This is the dry housing for a pool robot's motors and board, open below. Datum: robot's centre at floor level, z up, in mm.

- Outside pressure 0.5 bar, chlorinated water.
- Gearmotor: 60 square, 92 long, axis along x at z = 106. Its brass flange seats at x = -132.
- Pump motor: 66 across, 96 long, upright at (0, 0). Its flange seats at z = 168.
- Each flange is that of a brass seal housing, 55 across and 4 thick, with four 4 mm peg holes on a 44 mm circle. It has a 30 mm threaded neck that passes the wall, with a 30 x 2.5 O-ring, a 1.5 mm back-up ring and a lock nut 41 across flats, 13 from the motor's face.
- Board: 78 x 66, centred at x = 87, top at z = 120, holes 68 x 56 apart.
- Cable plug at (100, 0), from above, sealed by a 23.3 mm grommet under an M25 x 1.5 nut.
- Cable socket under it, inside: 21.8 across, ears seated at z = 133, screws at (100, ±16).
- Cable clamp over the roof, for a 7 mm lead: seated at z = 179, screws at (-70, ±9.5).
- Lid: joint at z = 66, gasket line 273 x 85; 16 holes at (±23, ±69, ±115; ±49.5) and (±143.5, ±35).
- Chassis deck at z = 66: 7 mm pegs at (±155, 0), screw bosses at (±155, ±46).
- 30,000 a year.

The motors set the room: 266 x 78 mm inside, with the roof at z = 168 over the motors. Over the board it steps down to 143, which leaves height for the cable gland. Glass-filled polypropylene stays stiff under pressure and resists chlorine.

Walls are 3 mm. Ribs at 46 mm pitch stiffen the long walls, but stand out only 5.5 mm at the foot and under 2 mm at the top, too little to carry them. So the walls span their full height of 102 mm, where 0.5 bar gives 0.05 x 102²/(2 x 3²) = 29 MPa with their edges held, and 43 MPa if they could turn. The material breaks at about 80 MPa, so they hold, with less to spare than the roof. The 78 mm wide roof sees about 17 MPa with its edges held, and 25 MPa if they could turn.

Collars round both neck holes give the lock nuts a seat and hold the O-rings' glands. Pegs and ribs inside keep the motors from turning. Board and socket hang from bosses under the roof, so no screw pierces the wall.

The flange is 15 mm wide and 4 mm thick. Its 16 screw holes are blind and lie outside the gasket. A round hole and a slot fit the chassis pegs, which place the drive shaft without strain.

It is injection moulded, with a slide for the side collar. The M25 thread is tapped afterwards.

The part in FreeCAD (millimetres):

```python
"""Motor tub."""

import FreeCAD as App
import Part
from FreeCAD import Vector
from math import copysign, cos, hypot, radians, sin, tan

DRAFT = 0.6
ROOT_R = 0.7
SEAT_R = 0.4
PILOT = {4.2: 3.3, 3.5: 2.8, 2.9: 2.3}  # cored holes for thread-forming screws
CLEAR = {4.2: 4.8, 4: 4.4, 3.5: 4, 2.9: 3.2}
BOSS_D = {4.2: 9, 3.5: 7.6, 2.9: 6.6}
DRIVE_Z = 106
DECK_Z = 66
MOUNT_X = 155
MOUNT_Y = 46
MOUNT_PEG = 7
TUB_X, TUB_Y, TUB_WALL, TUB_R, ROOF_Z, STEP_X, STEP_Z = 133, 39, 3, 6, 168, 44, 143
TUB_FLANGE, TUB_FLANGE_T, TUB_BOSS_Z, TUB_CORNER_R = 15, 4, 81, TUB_WALL / 2
FLANGE_SCREWS = [(x, s * 49.5) for x in range(-115, 116, 46) for s in (1, -1)] + [(s * 143.5, t * 35) for s in (1, -1) for t in (1, -1)]
HOUSING_D = 55
HOUSING_T = 4
PEG_CIRCLE = 44
PEG_HOLE = 4
HOUSING_NECK = 30
LOCK_NUT_AF = 41
COLLAR_Z = 13
NECK_GLAND = (34, 3.2)
BACK_UP_T = 1.5
GEAR_X = -128
GEAR_SQUARE = 60
PUMP_Z = ROOF_Z - HOUSING_T
SOCKET_X = 100
GLAND_D = 25
GLAND_BORE = 23.5
GLAND_H = 22
NECK_D, TAP_DEPTH, DRILL_DEPTH = 31, 10.5, 13.5
BOARD_X = 87
BOARD_Z = 120
BOARD_HOLES = (68, 56)
SOCKET_EAR_Y = 16
SOCKET_EAR_Z = 10
CLAMP_X, CLAMP_PITCH, CLAMP_BITE, LEAD_Z = -70, 19, 0.9, 179
LEAD_D = 7
UP = Vector(0, 0, 1)


def lean(height, draft=DRAFT):
    return abs(height) * tan(radians(draft))


def four(x, y, *z):
    return [(s * x, t * y, *z) for s in (1, -1) for t in (1, -1)]


def boss(d, height, at=(0, 0, 0), draft=DRAFT):
    """A drafted round, d across where it starts; a negative height hangs down."""
    x, y, z = at
    tip = d / 2 - lean(height, draft)
    if height > 0:
        return Part.makeCone(d / 2, tip, height, Vector(x, y, z))
    return Part.makeCone(tip, d / 2, -height, Vector(x, y, z + height))


def rectangle(width, length, z, r=0, at=(0, 0)):
    x, y = width / 2 - r, length / 2 - r
    corners = [Vector(at[0] + s * x, at[1] + t * y, z) for s, t in ((1, 1), (-1, 1), (-1, -1), (1, -1))]
    if not r:
        return Part.makePolygon(corners + corners[:1])
    arcs = [Part.makeCircle(r, corner, UP, 90 * i, 90 * i + 90) for i, corner in enumerate(corners)]
    edges = []
    for arc, following in zip(arcs, arcs[1:] + arcs[:1]):
        edges += [arc, Part.makeLine(arc.valueAt(arc.LastParameter), following.valueAt(following.FirstParameter))]
    return Part.Wire(edges)


def slot(pitch, r, x, z):
    right = Part.makeCircle(r, Vector(x + pitch / 2, 0, z), UP, -90, 90)
    left = Part.makeCircle(r, Vector(x - pitch / 2, 0, z), UP, 90, 270)
    top = Part.makeLine(Vector(x + pitch / 2, r, z), Vector(x - pitch / 2, r, z))
    bottom = Part.makeLine(Vector(x - pitch / 2, -r, z), Vector(x + pitch / 2, -r, z))
    return Part.Wire([right, top, left, bottom])


def block(width, length, z, height, r=0, at=(0, 0), draft=DRAFT):
    """A drafted block; with a negative draft it widens upwards."""
    d = height * tan(radians(draft))
    if r:
        top = rectangle(width - 2 * d, length - 2 * d, z + height, r - d, at)
        return Part.makeLoft([rectangle(width, length, z, r, at), top], True, True)
    x, y = width / 2, length / 2
    wedge = Part.makeWedge(-x, 0, -y, d - y, d - x, x, height, y, y - d, x - d)
    return wedge.rotated(Vector(0, 0, 0), Vector(1, 0, 0), 90).translated(Vector(at[0], at[1], z))


def join(body, pieces):
    return body.fuse(pieces).removeSplitter().Solids[0]


def round_corners(body, r, where):
    """Rounds the sharp inside corners that a piece has so far; where picks them by their middles."""
    sides, corners = {}, []
    for face in body.Faces:
        for edge in face.Edges:
            sides.setdefault(edge.hashCode(), []).append((face, edge))
    for (first, edge), (second, _) in (pair for pair in sides.values() if len(pair) == 2):
        t = (edge.FirstParameter + edge.LastParameter) / 2
        middle = edge.valueAt(t)
        along = edge.tangentAt(t) * (-1 if edge.Orientation == "Reversed" else 1)
        a = first.normalAt(*first.Surface.parameter(middle))
        b = second.normalAt(*second.Surface.parameter(middle))
        if where(middle) and b.cross(a).dot(along) > 0.5:
            corners.append(edge)
    return body.makeFillet(r, corners)


TUB_TOP, STEP_TOP, FLANGE_TOP = ROOF_Z + TUB_WALL, STEP_Z + TUB_WALL, DECK_Z + TUB_FLANGE_T
GEAR_SEAT_X = GEAR_X - HOUSING_T
MOTOR_FACES = [  # of the gearmotor and the pump motor
    App.Placement(Vector(GEAR_X, 0, DRIVE_Z), App.Rotation(Vector(0, -1, 0), Vector(0, 0, 1), Vector(-1, 0, 0))),
    App.Placement(Vector(0, 0, PUMP_Z), App.Rotation()),
]
GLAND_Z = COLLAR_Z - BACK_UP_T - NECK_GLAND[1]
BOARD_SCREWS = [(BOARD_X + x, y) for x, y in four(BOARD_HOLES[0] / 2, BOARD_HOLES[1] / 2)]
SOCKET_SCREWS = [(SOCKET_X, s * SOCKET_EAR_Y) for s in (1, -1)]
CLAMP_SCREWS = [(CLAMP_X, s * CLAMP_PITCH / 2) for s in (1, -1)]


def tub_form(grow):
    """The tub's room, grown all round by so much."""
    roof, step = ROOF_Z + grow, STEP_Z + grow
    points = [(-200, DECK_Z), (200, DECK_Z), (200, step), (STEP_X + grow + 1, step), (STEP_X + grow, roof), (-200, roof)]
    side = Part.Face(Part.makePolygon([Vector(x, -60, z) for x, z in points + points[:1]])).extrude(Vector(0, 120, 0))
    for (x, z), r in ((points[3], TUB_CORNER_R + TUB_WALL - grow), (points[4], TUB_CORNER_R + grow + 0.5)):
        side = side.makeFillet(r, [e for e in side.Edges if hypot(e.CenterOfMass.x - x, e.CenterOfMass.z - z) < 0.001])
    form = block(2 * (TUB_X + grow), 2 * (TUB_Y + grow), DECK_Z, roof + 1 - DECK_Z, TUB_R + grow)
    form = form.common(side).removeSplitter().Solids[0]
    roof_edges = [e for e in form.Edges if abs(e.CenterOfMass.z - roof) < 0.001]
    return form.makeFillet(TUB_CORNER_R + grow, [min(roof_edges, key=lambda e: e.CenterOfMass.x)])


def plug(grow, z, height):
    r = 11 + 2 * grow
    points = [Vector(SOCKET_X + r * cos(radians(a)), r * sin(radians(a)), z) for a in (0, 120, 240, 0)]
    body = Part.Face(Part.makePolygon(points)).extrude(Vector(0, 0, height))
    return body.makeFillet(3 + grow, [e for e in body.Edges if abs(e.CenterOfMass.z - z - height / 2) < 0.001])


def neck_opening(face):
    """The hole for a seal housing's neck, with the gland of its O-ring."""
    hole, gland = HOUSING_NECK / 2 + 0.1, NECK_GLAND[0] / 2
    neck = Part.makeCone(hole, hole + 0.05, GLAND_Z - HOUSING_T, Vector(0, 0, HOUSING_T))
    groove = Part.makeCylinder(gland, COLLAR_Z - 1.2 - GLAND_Z, Vector(0, 0, GLAND_Z))
    groove = groove.makeFillet(SEAT_R, [e for e in groove.Edges if abs(e.CenterOfMass.z - GLAND_Z) < 0.001])
    mouth = Part.makeCone(gland, gland + 0.5, 1.2, Vector(0, 0, COLLAR_Z - 1.2))
    return join(neck, [groove, mouth]).transformed(face.toMatrix())


def tub_roof_openings():
    return [neck_opening(MOTOR_FACES[1]), plug(0.2, STEP_Z, TUB_WALL + 1)]


def tub_moulding():
    r, bore = NECK_D / 2, GLAND_BORE / 2 - 0.05

    pieces = [block(2 * (TUB_X + TUB_FLANGE), 2 * (TUB_Y + TUB_FLANGE), DECK_Z, TUB_FLANGE_T, 8, draft=1)]
    for at in [*four(MOUNT_X - 5.5, MOUNT_Y), (MOUNT_X - 5.5, 0), (5.5 - MOUNT_X, 0)]:
        pieces.append(block(24, 13, DECK_Z, TUB_FLANGE_T, 6, at, draft=1))
    for face in MOTOR_FACES:  # collars that the lock nuts bear on
        pieces.append(boss(LOCK_NUT_AF, HOUSING_T + 2 - COLLAR_Z, (0, 0, COLLAR_Z), draft=-1).transformed(face.toMatrix()))
    base = Vector(SOCKET_X, 0, STEP_TOP)
    neck = Part.makeCone(r + lean(GLAND_H), r, GLAND_H, base)
    pieces.append(neck.cut(Part.makeCone(bore - lean(GLAND_H), bore, GLAND_H, base)))
    tub = join(tub_form(TUB_WALL), pieces)
    tub = round_corners(tub, TUB_CORNER_R, lambda p: hypot(p.x - SOCKET_X, p.y) > bore)

    pieces = [boss(BOSS_D[3.5], TUB_BOSS_Z - FLANGE_TOP, (x, y, FLANGE_TOP)) for x, y in FLANGE_SCREWS]
    for x, y in FLANGE_SCREWS[:-4]:  # ribs up the long walls
        roof, s = STEP_Z if x > STEP_X else ROOF_Z, copysign(1, y)
        foot = rectangle(2.8, 7, FLANGE_TOP, 0, (x, s * (TUB_Y + 5)))
        head = rectangle(1.2, 2.4, roof - 4, 0, (x, s * (TUB_Y + 2.4)))
        pieces.append(Part.makeLoft([foot, head], True, True))
    pieces += [boss(BOSS_D[3.5], LEAD_Z - TUB_TOP, (x, y, TUB_TOP)) for x, y in CLAMP_SCREWS]
    pieces.append(block(2.4, CLAMP_PITCH - 6, TUB_TOP, LEAD_Z - LEAD_D / 2 + CLAMP_BITE - TUB_TOP, 0, (CLAMP_X, 0), draft=1))
    tub = join(tub, pieces)
    tub = tub.cut(tub_form(0)).removeSplitter()

    pieces = []
    for s in (1, -1):  # ribs that key the gearhead's flange
        inner = GEAR_SQUARE / 2 + 0.1 + lean(DRIVE_Z + GEAR_SQUARE / 2 - DECK_Z - 8)
        at = (GEAR_X + 4, s * (TUB_Y + 0.2 + inner) / 2)
        pieces.append(block(1.6, TUB_Y + 0.2 - inner, DECK_Z + 8, ROOF_Z - DECK_Z - 7.8, 0, at, draft=-DRAFT))
    ring = Part.makeCone(13, 13.2, 8, Vector(SOCKET_X, 0, STEP_Z - 8))
    ring = ring.cut(Part.makeCone(11.5, 11.1, 1, Vector(SOCKET_X, 0, STEP_Z - 8)))
    ring = ring.cut(Part.makeCone(11.1, 11, 7, Vector(SOCKET_X, 0, STEP_Z - 7)))
    pieces.append(ring)
    pieces += [boss(BOSS_D[2.9] + 0.4, -SOCKET_EAR_Z, (x, y, STEP_Z)) for x, y in SOCKET_SCREWS]
    pieces += [boss(BOSS_D[2.9] + 0.4, BOARD_Z - STEP_Z, (x, y, STEP_Z)) for x, y in BOARD_SCREWS]
    tub = join(tub, pieces)
    tub = round_corners(tub, ROOT_R, lambda p: hypot(p.x - SOCKET_X, p.y) > 11.2)

    pieces = []
    for s in (1, -1):  # seat of the drive's housing
        seat = [(-TUB_X - 1, DECK_Z + 8), (GEAR_SEAT_X, DECK_Z + 8), (GEAR_SEAT_X, DRIVE_Z + HOUSING_D / 2), (GEAR_SEAT_X + lean(ROOF_Z - DRIVE_Z), ROOF_Z + 0.2), (-TUB_X - 1, ROOF_Z + 0.2)]
        y = s * (HOUSING_NECK / 2 + 5) - 4
        pieces.append(Part.Face(Part.makePolygon([Vector(x, y, z) for x, z in seat + seat[:1]])).extrude(Vector(0, 8, 0)))
    for s in (1, -1):  # pegs that key the pump's housing
        pieces.append(boss(PEG_HOLE - 0.2, 1 - HOUSING_T, (s * PEG_CIRCLE / 2, 0, ROOF_Z), draft=2))
    tub = join(tub, pieces)

    holes = [boss(PILOT[2.9], SOCKET_EAR_Z, (x, y, STEP_Z - SOCKET_EAR_Z)) for x, y in SOCKET_SCREWS]
    holes += [boss(PILOT[2.9], 21, (x, y, BOARD_Z)) for x, y in BOARD_SCREWS]
    holes += [boss(PILOT[3.5], TUB_TOP - LEAD_Z, (x, y, LEAD_Z)) for x, y in CLAMP_SCREWS]
    holes += [boss(PILOT[3.5], TUB_BOSS_Z - DECK_Z - 2, (x, y, DECK_Z)) for x, y in FLANGE_SCREWS]
    holes += [Part.makeCylinder(CLEAR[4.2] / 2, TUB_FLANGE_T, Vector(*at)) for at in four(MOUNT_X, MOUNT_Y, DECK_Z)]
    # a hole and a slot for the chassis' pegs
    peg_r = MOUNT_PEG / 2 + 0.1
    holes.append(boss(2 * peg_r, TUB_FLANGE_T, (-MOUNT_X, 0, DECK_Z)))
    holes.append(Part.makeLoft([slot(1.2, peg_r, MOUNT_X, DECK_Z), slot(1.2, peg_r - lean(TUB_FLANGE_T), MOUNT_X, FLANGE_TOP)], True, True))
    holes += [*tub_roof_openings(), neck_opening(MOTOR_FACES[0])]
    return tub.cut(holes)


tub = tub_moulding()
for d, depth in ((GLAND_BORE, DRILL_DEPTH), (GLAND_D, TAP_DEPTH)):
    tub = tub.cut(Part.makeCylinder(d / 2, depth, Vector(SOCKET_X, 0, STEP_TOP + GLAND_H - depth)))

result = tub.removeSplitter()
Part.show(result)
```
